Cables come up inside a robot's shoulder bracket and leave it upward in a conduit. The part asked for here closes the bracket's top and holds the conduit's fitting.

Heights are above the table, x is forward from the shoulder's axis. The bracket offers a level rim at z = 269, round in front at radius 69.5, narrowing behind that from 116 mm wide to 101, and ending 151 mm behind the axis. Inside the rim a bridge stands up to z = 284, with M4 threads at (-116, ±41) and (29, ±42). On it the cable bundle reaches z = 317 between x = -109 and the outlet.

The fitting has an M36 × 1.5 thread, 9 mm long, and a Ø58 flange; its axis is upright at x = -84, and its seat lies at z = 342. The conduit tugs at it with about 50 N. The robot's forearm sweeps past, and comes closest when its stop's buffer is crushed, so stay within 152 mm of the axis at the rim, drawing in evenly to 144 mm at z = 305 and above. Mains-powered lines run inside, so the part must be earthed through its seat. 600 a year.

Earthing and a thread that holds a tugging conduit both speak for metal. At this volume that means a sand casting in A356, 4 mm thick, poured open side down so that the hollow needs no loose core pieces.

The shell is a low dome over the bridge, rounded behind to clear the forearm. A Ø64 boss rises out of it to z = 342, gives the Ø58 flange a full seat, and has 10 mm of M36 thread.

Four posts inside lead M4 × 30 screws down to the bridge. Their ends stop 0.2 mm short of it, so the milled rim alone bears and the cap can't rock on two levels. The heads sit at z = 306 in 8 mm notches open to the outside, where a key reaches them. Tumbling rounds the notches' sloping edges before painting; the seat stays bare for the earth.

The part in FreeCAD (millimetres):

```python
"""Bracket cap."""

import math
import FreeCAD as App
import Part
from FreeCAD import Vector

METRIC = {  # pitch, tap drill, clearance hole, cap head across, key
    3: (0.5, 2.5, 3.4, 5.5, 2.5), 4: (0.7, 3.3, 4.5, 7, 3), 5: (0.8, 4.2, 5.5, 8.5, 4), 6: (1, 5, 6.6, 10, 5), 8: (1.25, 6.8, 9, 13, 6)}
CAP_LOW = 269
BRIDGE_TOP = 284
HEAD_R, NECK_BLEND = 69.5, 30
SWEEP_R = 151
CAP_RINGS = [  # z, then front end, head radius, half width behind the head, rear end, half width there, corner radius, and the rear's bow
    (CAP_LOW, HEAD_R, HEAD_R, 58, -SWEEP_R, 50.5, 11, 9), (290, 65.5, 66, 56.8, -146, 50.5, 12, 9), (305, 59, 61, 54.5, -143, 50, 13, 9), (314, 49, 55, 50.5, -142, 47, 15, 8),
    (321, 29, 45, 41.5, -139, 40, 17, 5), (327, -4, 33, 30, -128, 29, 17, 2), (333, -56, 16, 14, -108, 13, 8, 1)]
RISER_X, BOSS_TOP, BOSS_D, BOSS_LOW, BOSS_BLEND = -84, 342, 64, 332, 6  # where the conduit leaves the cap
CAP_WALL, CAP_SCREWS, CAP_SEAT, CAP_POST, CAP_NOTCH = 4, [(x, side * y) for x, y in ((-116, 41), (29, 42)) for side in (-1, 1)], 306, 12, 8
CAP_FOOT, CAP_RELIEF = 10, 0.2  # the faced end of each post stops short of the bridge, so that the rim alone bears
FITTING_THREAD = 36


def above(z, points):
    """Places on a face that looks up."""
    return [Vector(x, y, z) for x, y in points]


def sink(places, d, depth):
    """Flat-bottomed holes."""
    return [Part.makeCylinder(d / 2, depth, p - Vector(0, 0, depth)) for p in places]


def notch(place, wide, high):
    """The seat of a screw's head, open toward the place's +x."""
    r, end = wide / 2, 2.5 * wide
    arc = Part.Arc(Vector(0, r, 0), Vector(-r, 0, 0), Vector(0, -r, 0)).toShape()
    sides = Part.makePolygon([Vector(0, -r, 0), Vector(end, -r, 0), Vector(end, r, 0), Vector(0, r, 0)])
    slot = Part.Face(Part.Wire([arc] + sides.Edges)).extrude(Vector(0, 0, high))
    slot.Placement = place
    return slot


def even(rows, count=14):
    """Rows at even steps, on curves that pass through the given ones and never overshoot them."""
    steps = [math.dist(a[:2], b[:2]) for a, b in zip(rows, rows[1:])]
    rates = [[(v - u) / h for u, v in zip(a, b)] for a, b, h in zip(rows, rows[1:], steps)]
    slopes = [rates[0], *([2 * p * q / (p + q) if p * q > 0 else 0 for p, q in zip(a, b)] for a, b in zip(rates, rates[1:])), rates[-1]]
    for i in range(count):
        s, k = i * sum(steps) / (count - 1), 0
        while k < len(steps) - 1 and s > steps[k]:
            s, k = s - steps[k], k + 1
        t, h = s / steps[k], steps[k]
        yield [(1 + 2 * t) * (1 - t) ** 2 * a + t * (1 - t) ** 2 * h * p + t * t * (3 - 2 * t) * b + t * t * (t - 1) * h * q for a, b, p, q in zip(rows[k], rows[k + 1], slopes[k], slopes[k + 1])]


def lofted(wires, ruled=True):
    return Part.makeLoft(wires, True, ruled, False, 8)


def box_plan(z, x0, x1, half, corner):
    """A level rectangle with rounded corners."""
    y = half - corner
    arcs = []
    for cx, cy, turn in ((x0 + corner, -y, 180), (x1 - corner, -y, 270), (x1 - corner, y, 0), (x0 + corner, y, 90)):
        angles = [math.radians(turn + step) for step in (0, 45, 90)]
        arcs.append([Vector(cx + corner * math.cos(a), cy + corner * math.sin(a), z) for a in angles])
    edges = []
    for arc, following in zip(arcs, arcs[1:] + arcs[:1]):
        edges += [Part.Arc(*arc).toShape(), Part.LineSegment(arc[2], following[0]).toShape()]
    return Part.Wire(edges)


def blend(centre, radius, start, end):
    """The shorter arc about a centre."""
    middle = centre + ((start - centre) + (end - centre)).normalize() * radius
    return Part.Arc(start, middle, end).toShape()


def head_plan(z, front, radius, neck, rear, rear_half, corner, bow, inset=0.0):
    """A level section of the cap or its hollow: a round head over the shoulder, and a neck to the rear."""
    front, radius, neck, rear, rear_half, corner = front - inset, radius - inset, neck - inset, rear + inset, rear_half - inset, max(corner - inset, 3)
    x = front - radius - math.sqrt(radius**2 - neck**2)
    b, c = Vector(x, neck, z), Vector(rear + bow, rear_half, z)
    along = (c - b).normalize()
    out = Vector(along.y, -along.x, 0)

    # blend between the head and the side of the neck
    head = Vector(front - radius, 0, z)
    off = (b - head).dot(out) + NECK_BLEND
    reach = radius + NECK_BLEND
    hollow = head + along * math.sqrt(reach**2 - off**2) + out * off
    p1 = head + (hollow - head) * (radius / reach)
    p2 = hollow - out * NECK_BLEND

    # rounded corner between the side and the bowed rear
    rear_r = (rear_half**2 + bow**2) / (2 * bow)
    tail = Vector(rear + rear_r, 0, z)
    off = (b - tail).dot(out) - corner
    reach = rear_r - corner
    round_c = tail + along * math.sqrt(reach**2 - off**2) + out * off
    p3 = round_c + out * corner
    p4 = tail + (round_c - tail) * (rear_r / reach)

    q1, q2, q3, q4, hollow_q, round_q = [Vector(p.x, -p.y, p.z) for p in (p1, p2, p3, p4, hollow, round_c)]
    return Part.Wire([
        Part.Arc(q1, Vector(front, 0, z), p1).toShape(),
        blend(hollow, NECK_BLEND, p1, p2),
        Part.LineSegment(p2, p3).toShape(),
        blend(round_c, corner, p3, p4),
        Part.Arc(p4, Vector(rear, 0, z), q4).toShape(),
        blend(round_q, corner, q4, q3),
        Part.LineSegment(q3, q2).toShape(),
        blend(hollow_q, NECK_BLEND, q2, q1)])


def outward(x, y, z):
    """A place under the cap, whose x points to the nearest wall."""
    return App.Placement(Vector(x, y, z), App.Rotation(Vector(0, 0, 1), math.degrees(math.atan2(y, max(x, 0)))))


def cap_skin():
    skin = lofted([head_plan(*row) for row in even(CAP_RINGS, 18)], False)
    skin = skin.fuse(Part.makeCone(BOSS_D / 2 + 4, BOSS_D / 2, 34, Vector(RISER_X, 0, BOSS_TOP - 34)))
    # the foot of the boss, where it meets the skin
    boss = [f for f in skin.Faces if isinstance(f.Surface, Part.Cone)]
    foot = [e for f in boss for e in f.Edges if e.BoundBox.ZMax < BOSS_TOP - 1]
    return skin.makeFillet(BOSS_BLEND, foot)


def cap_room(low=CAP_LOW - 3):
    """The hollow of the cap, with four posts left standing for its screws"""
    shares = [(1, 0), (1, 0.1), (0.95, 0.35), (0.75, 0.75), (0.45, 0.95), (0.3, 1), (0.2, 1)]
    rows = [(z - CAP_WALL * down if down else low, *plan, CAP_WALL * inward) for (z, *plan), (inward, down) in zip(CAP_RINGS, shares)]
    room = lofted([head_plan(*row) for row in even(rows, 18)], False)
    room = room.fuse(Part.makeCone(BOSS_D / 2 - 2, BOSS_D / 2 - 6, 20, Vector(RISER_X, 0, BOSS_LOW - 20)))
    for x, y in CAP_SCREWS:
        post = lofted([box_plan(z, -r, 30, r, r - 0.5) for z, r in ((BRIDGE_TOP + 1, CAP_POST / 2), (BOSS_TOP, CAP_POST / 2 + 2))])
        post.Placement = outward(x, y, 0)
        room = room.cut(post)
    return room


cap = cap_skin().cut(cap_room())
for hole in sink(above(BOSS_TOP, [(RISER_X, 0)]), FITTING_THREAD, BOSS_TOP - BOSS_LOW + 1):  # tapped M36 x 1.5
    cap = cap.cut(hole)
for place in above(BRIDGE_TOP + CAP_RELIEF, CAP_SCREWS):
    cap = cap.fuse(Part.makeCylinder(CAP_FOOT / 2, 2, place))
for x, y in CAP_SCREWS:
    cap = cap.cut(notch(outward(x, y, CAP_SEAT), CAP_NOTCH, 20))
for hole in sink(above(CAP_SEAT, CAP_SCREWS), METRIC[4][2], CAP_SEAT - BRIDGE_TOP):
    cap = cap.cut(hole)

result = cap
Part.show(result)
```
